Two folding propeller blades have to be carried on a drone motor, 80,000 times a year. The hub stands on the motor's flat seat, z = 0, where a shaft head 19 mm across and 3 mm high projects; four M4 screws at (±6, ±15) go down into the motor. Each blade has a round eye 34 mm across and turns on a 12 mm steel sleeve, 10 mm long, at x ±30. A shouldered 8 mm pin clamps that sleeve between this part and a flat plate above. Its M6 nut and washer sit under this part, below z = 0, where the motor leaves room for them beside its seat. The blades must fold 90° either way. At full thrust each pulls outward with about 3 kN, an estimate, and the pair lifts up to 395 N. It must hold both blades in one plane.

The blades' plane depends on two faces being parallel: the foot on the motor and the face under the blades. So the hub is die-cast in A380, laid on its posts and faced underneath, then drilled and reamed in one jig.

A 7 mm plate, 88 x 44 mm, carries the sleeves. The pin's shoulder bears in 6 mm of it. Half of the 3 kN goes into the upper plate, so the bearing pressure here is 1,500 / (8 x 6) = 31 MPa. The pin holes are reamed to 8.03 mm.

A central post and four screw posts rise 10 mm above the plate, level with the sleeves, so the M4 screws clamp solid metal and don't bend the upper plate. The central post is 25 mm across at its base, which leaves about 0.7 mm to the blade eyes. Its 19.2 mm bore clears the shaft's head. The screw posts sit close to the middle, so the blades can swing past 90°.

CAD program (CadQuery, mm):

```python
"""Blade hub."""

import cadquery as cq

SIDES = (1, -1)
CLEAR = {2: 2.4, 2.2: 2.5, 2.5: 2.9, 2.9: 3.3, 3: 3.4, 3.5: 3.9, 4: 4.5, 5: 5.5, 6: 6.6}  # clearance holes
BLADE_PIVOT = 30
BLADE_ROOT = 8
SHAFT_HEAD = 19
HUB_SCREWS = [(x, y) for x in (-6, 6) for y in (-15, 15)]
HUB_PLATE = 7
HUB_WIDE = 28
BLADE_WASHER = 0.5
BLADE_SPRING = (12.2, 25, 0.7, 1)
BLADE_GAP = BLADE_ROOT + 2 * BLADE_WASHER + BLADE_SPRING[3]


def clamp_outline():
    reach = BLADE_PIVOT + HUB_WIDE / 2
    corners = [(reach, -12), (reach, 12), (11, 22), (-11, 22), (-reach, 12), (-reach, -12), (-11, -22), (11, -22)]
    return (
        cq.Sketch()
        .polygon([*corners, corners[0]])
        .vertices(">X or <X")
        .fillet(11)
        .reset()
        .vertices(">Y or <Y")
        .fillet(6)
        .reset()
    )


high = HUB_PLATE + BLADE_GAP

plate = cq.Workplane("XY").placeSketch(clamp_outline()).extrude(HUB_PLATE, taper=2)
shaft_boss = cq.Workplane("XY", origin=(0, 0, 1)).circle(25 / 2).extrude(high - 1, taper=1.5)
screw_bosses = (
    cq.Workplane("XY", origin=(0, 0, 1))
    .pushPoints(HUB_SCREWS)
    .circle(9.6 / 2)
    .extrude(high - 1, taper=1.5)
)

hub = (
    plate.union(shaft_boss)
    .union(screw_bosses)
    .faces(">Z")
    .workplane(origin=(0, 0, high))
    .hole(SHAFT_HEAD + 0.2)
    .pushPoints(HUB_SCREWS)
    .hole(CLEAR[4])
    .pushPoints([(side * BLADE_PIVOT, 0) for side in SIDES])
    .hole(8.03)
)

result = hub
```
